This cover lies over the chains that link a conveyor's rollers. Fitters remove it for every roller change. It also bounds the lane for 1118 mm loads; the opposite guide is 1244.6 mm from the datum face.

Measure from the chain-side rail's inner face, mid-length and flat top. The top extends 38.1 mm outboard and has M10 holes 22.2 mm out, at -1130.3, -863.6, -558.8, -152.4, 266.7, 584.2 and 1130.3 mm.

Twenty-two 63.5 mm rollers, centred 63.5 mm down and skewed 4.23 degrees, cross the lane-side wall every 101.88 mm from -1032.3 mm. A fixed lower wall, 117.5 mm inboard, ends 64 mm down. Chains reach 55 mm from the roller axes. Openings may be 6 mm at most.

At each end of the 2337 mm bed a cap hangs on two M6 screws, 33.3 and 71.4 mm inboard, 12.7 mm from the end. Dry hall; 200 a year.

The cover closes the chains from above and from the lane, yet must lift off in one move. I make it a single angle of 3 mm S235, laser cut, folded and powder coated.

Its top is 155.6 mm wide, from the lower wall's plane to the rail's outer edge. That puts the lane face 117.5 mm inboard and leaves 1127 mm for an 1118 mm load. Lying flat on the rail, the top clears the chains by 63.5 - 55 = 8.5 mm, so it needs no raised lid.

The wall hangs 66 mm and stops 1 mm above the lower one. Its scallops are half circles of 72 mm diameter, open downward, so the cover lifts straight off while the rollers stay in place. They leave about 4 mm around each roller, within the 6 mm allowed.

Seven 11 mm holes match the rail, and two 6.6 mm holes at each end take the cap's screws.

CAD program (build123d, mm):

```python
"""Upper guard. Its origin, at mid-length of the heel, lies 117.5 mm inboard of the rail's inner face and 3 mm above the rail's top; x points outboard, z up."""

import math
from build123d import *

IN = 25.4
GUARD_T = 3
CLEAR = {4: 4.5, 5: 5.5, 6: 6.6, 8: 9, 10: 11, 12: 13.5, 20: 22}
BED_L = 92 * IN
NEAR = -BED_L / 2
BETWEEN_RAILS = 49 * IN  # leaves a lane of 44 3/8 in between guide and chain guard
WEB_X = BETWEEN_RAILS / 2
FLANGE = 1.5 * IN
EDGE_X = WEB_X + FLANGE
BOLT_X = EDGE_X - 0.625 * IN
BED_Z = 31.75 * IN
CHAIN_RAIL_H = 130
AXLE_Z = BED_Z + (CHAIN_RAIL_H + GUARD_T) / 2
ROLLERS = 22
CENTRES = 4 * IN
SLANT = 3.625 * IN / BETWEEN_RAILS
SKEW = math.atan(SLANT)
ROLLER_Y = [(i - (ROLLERS - 1) / 2) * CENTRES / math.cos(SKEW) for i in range(ROLLERS)]
GUARD_W, GUARD_R = 6.125 * IN, 6
GUARD_X = EDGE_X - GUARD_W
GUARD_H = AXLE_Z - BED_Z
GUARD_SEAM = 0.5
SCALLOP_D = 72
GUARD_BOLT_Y = [NEAR + s * IN for s in (1.5, 12, 24, 40, 56.5, 69, 90.5)]
CAP_X = 570
CAP_SCREW_IN, CAP_SCREW_PITCH = 0.5 * IN, 1.5 * IN


def angle_section(across, up, t, radius):
    """A formed angle: its heel at the origin, one leg along +x, the other along y (down if negative)."""
    corner = (Align.MIN, Align.MIN if up > 0 else Align.MAX)
    root = (t, math.copysign(t, up))
    with BuildSketch() as section:
        Rectangle(across, abs(up), align=corner)
        with Locations(root):
            Rectangle(across, abs(up), align=corner, mode=Mode.SUBTRACT)
        fillet(section.vertices().sort_by_distance((*root, 0))[0], radius)
        fillet(section.vertices().sort_by_distance((0, 0, 0))[0], radius + t)
    return section.sketch


def guard(way, width):
    """Half of the chain guard, its heel on the y axis; the scalloped wall rises (1) or hangs (-1)."""
    with BuildPart() as part:
        extrude(Plane.XZ * angle_section(width, way * (GUARD_H - GUARD_SEAM), GUARD_T, GUARD_R), BED_L / 2, both=True)
        with BuildSketch(Plane.YZ):
            with Locations([(y + (GUARD_X + GUARD_T / 2) * SLANT, way * GUARD_H) for y in ROLLER_Y]):
                Circle(SCALLOP_D / 2)
        extrude(amount=GUARD_T, mode=Mode.SUBTRACT)
    return part.part


with BuildPart() as part:
    add(guard(-1, GUARD_W))
    with Locations([(BOLT_X - GUARD_X, y) for y in GUARD_BOLT_Y]):
        Hole(CLEAR[10] / 2)
    with Locations((CAP_X - GUARD_X, 0)), GridLocations(CAP_SCREW_PITCH, BED_L - 2 * CAP_SCREW_IN, 2, 2):
        Hole(CLEAR[6] / 2)

result = part.part
```
